- A forked lever swings a recorder pen. One of these parts lies flat on the outer face of each cheek; the upper one drives the pen.
- Positions are from the lever's pivot, x along the arm, y to the rear.
- Cheek: 7.4 mm wide, ends at x = 32.7, with 1.5 mm rivet holes at x = 15.5 and 28.6.
- Drive link: 1.5 mm wire, hooked in at x = 41.5, y = 9.7.
- Pen link: needs a 2 mm hole at x = 48.3, y = 0.
- Normal pen load is 5 N. If the pen is held, the drive link pulls forward with 27 N on the upper part and 39 N on the lower, and the pen holds the upper one back with 55 N.
- 6,000 a year, two per unit.

Both cheeks need the link's hook at the same place, so one flat strip serves above and below; the lower one's pen hole stays idle. It is laser-cut from 0.91 mm hard stainless, with the two link holes drilled to size.

The strip is 7.4 mm wide like the cheek and runs from x = 12 to 57. The held pen bends it most at the outer rivet: 55 × 19.7 − 27 × 12.9 = 735 N mm. Over a section modulus of 8.3 mm³ that is about 90 MPa.

The link's hook lies off the arm's line, so a rounded tab 7.8 mm wide reaches out to y = 13. Its hole is 1.65 mm, which lets the bent wire thread through. Radii of 1.5 mm ease the tab's roots. There is also a 2.2 mm hole at x = 21.5.

CAD program (CadQuery, mm):

```python
"""Output strip. One on the upper cheek drives the pen. A second, under the lower cheek, takes the link's other end"""

import cadquery as cq

SHEET = 0.91
PIVOT = (-41.5, 134.5)
ARM_HALF = 3.7
RIVET_HOLE = 1.5
RIVET_X = (15.5, 28.6)
SPARE_X = 21.5
SPARE_D = 2.2
STRIP_X, OUTPUT_X, OUTPUT_D = (12, 57), 48.3, 2
TAB_W, TAB_END, HOOK_Y = 7.8, 13, 9.7
WIRE_HOLE = 1.65
HOOK = (0, PIVOT[1] + HOOK_Y)

tab = HOOK[0] - PIVOT[0]
tab_roots = cq.selectors.BoxSelector(
    (tab - TAB_W / 2 - 0.1, ARM_HALF - 0.1, 0), (tab + TAB_W / 2 + 0.1, ARM_HALF + 0.1, SHEET)
)

strip = (
    cq.Workplane("XY")
    .polyline([
        (STRIP_X[0], -ARM_HALF),
        (STRIP_X[1], -ARM_HALF),
        (STRIP_X[1], ARM_HALF),
        (tab + TAB_W / 2, ARM_HALF),
        (tab + TAB_W / 2, TAB_END),
        (tab - TAB_W / 2, TAB_END),
        (tab - TAB_W / 2, ARM_HALF),
        (STRIP_X[0], ARM_HALF),
    ])
    .close()
    .extrude(SHEET)
    .edges(tab_roots).fillet(1.5)
    .edges("|Z and (<X or >X)").fillet(0.4)
    .edges("|Z and >Y").fillet(3.7)
)

for x, y, d in (*[(x, 0, RIVET_HOLE) for x in RIVET_X], (SPARE_X, 0, SPARE_D), (OUTPUT_X, 0, OUTPUT_D), (tab, HOOK_Y, WIRE_HOLE)):
    strip = strip.pushPoints([(x, y)]).circle(d / 2).cutThruAll()

result = strip
```
